Turned a quarter turn by a 7 mm square spindle, this piece pushes a rack 16.5 mm inside a window lock, with up to 10 N m on the spindle. Measured from the spindle axis, the rack's pitch line lies at 10.5 mm, its crests at 9 mm and its roots at 12.3 mm, with 25 degree flanks at 5.5 mm pitch; on the opposite side a flat wall 3 mm from the axis is there to stop the turn at both ends. The housing is two zinc halves, 12 mm thick overall, which can be bored to suit and leave a slot 5 mm high for the teeth; the yearly need is 300,000.

Teeth, hub and square all run along one axis, so the follower is pressed from steel powder, sintered, hardened and coated with zinc flake. Four teeth at 30 degree spacing, from a twelve-tooth wheel of module 1.75, cover the quarter turn.

The force is 10 / 0.0105 = 952 N. All of it on the tip of one tooth, 3.3 mm above a root 2.66 mm thick and 4.6 mm wide, gives 580 MPa, under the 750 or so at which the steel breaks.

The square is 7.2 mm, and a 13 mm hub leaves 1.5 mm of metal at its corners. The hub is 10 mm long and turns in both halves of the housing. The two edges of the quadrant lie 3 mm past the axis. They form heels that meet the wall 90 degrees apart.

CAD program (CadQuery, mm):

```python
"""Follower."""

from math import acos, cos, hypot, pi, radians, sin, tan
import cadquery as cq

BACKSET = 22
SQUARE = 7.2
SQUARE_R = 0.3
FOLLOWER_MODULE, FOLLOWER_COUNT, FOLLOWER_TEETH, PRESSURE_ANGLE = 1.75, 12, 4, 25
ADDENDUM, DEDENDUM, ROOT_R, FOLLOWER_BACKLASH, FOLLOWER_W = 1.5, 1.8, 0.4, 0.15, 4.6
HUB_D, HUB_L, HEEL = 13, 10, 3
FOLLOWER_R, FOLLOWER_PITCH = FOLLOWER_MODULE * FOLLOWER_COUNT / 2, pi * FOLLOWER_MODULE


def involute(angle):
    return tan(angle) - angle


def gear_outline(base, root, tip, half, angles, blend):
    """A disc with involute teeth; half is a tooth's half angle on the base circle."""
    radii = [base + (tip - base) * (k / 6) ** 2 for k in range(7)]
    flank = [(r * cos(a), r * sin(a)) for r in radii for a in [half - involute(acos(base / r))]]
    mirrored = [(x, -y) for x, y in reversed(flank)]
    plane = cq.Workplane("XY", origin=(0, 0, -FOLLOWER_W / 2))
    tooth = (
        plane.moveTo(0, 0)
        .lineTo(*flank[0])
        .spline(flank[1:], includeCurrent=True)
        .threePointArc((tip, 0), mirrored[0])
        .spline(mirrored[1:], includeCurrent=True)
        .close()
        .extrude(FOLLOWER_W)
    )
    gear = plane.circle(root).extrude(FOLLOWER_W)
    for angle in angles:
        gear = gear.union(tooth.rotate((0, 0, 0), (0, 0, 1), angle))

    def is_corner(edge):
        # the disc's own seam lies on +x, clear of the teeth
        center = edge.Center()
        return abs(hypot(center.x, center.y) - root) < 0.01 and center.x < HEEL

    return gear.edges("|Z").filter(is_corner).fillet(blend)


def follower_sector():
    """The toothed quadrant; the two heels are the stops of the handle."""
    angles = [-90 - k * 360 / FOLLOWER_COUNT for k in range(FOLLOWER_TEETH)]
    angle = radians(PRESSURE_ANGLE)
    half = (FOLLOWER_PITCH / 2 - FOLLOWER_BACKLASH) / FOLLOWER_R / 2 + involute(angle)
    teeth = gear_outline(FOLLOWER_R * cos(angle), FOLLOWER_R - DEDENDUM, FOLLOWER_R + ADDENDUM, half, angles, ROOT_R)
    quadrant = cq.Workplane("XY").box(BACKSET, BACKSET, HUB_L).translate(
        (HEEL - BACKSET / 2, HEEL - BACKSET / 2, 0)
    )
    return teeth.intersect(quadrant)


hub = cq.Workplane("XY").cylinder(HUB_L, HUB_D / 2)
square = cq.Workplane("XY").box(SQUARE, SQUARE, 2 * HUB_L).edges("|Z").fillet(SQUARE_R)

result = follower_sector().union(hub).cut(square)
```
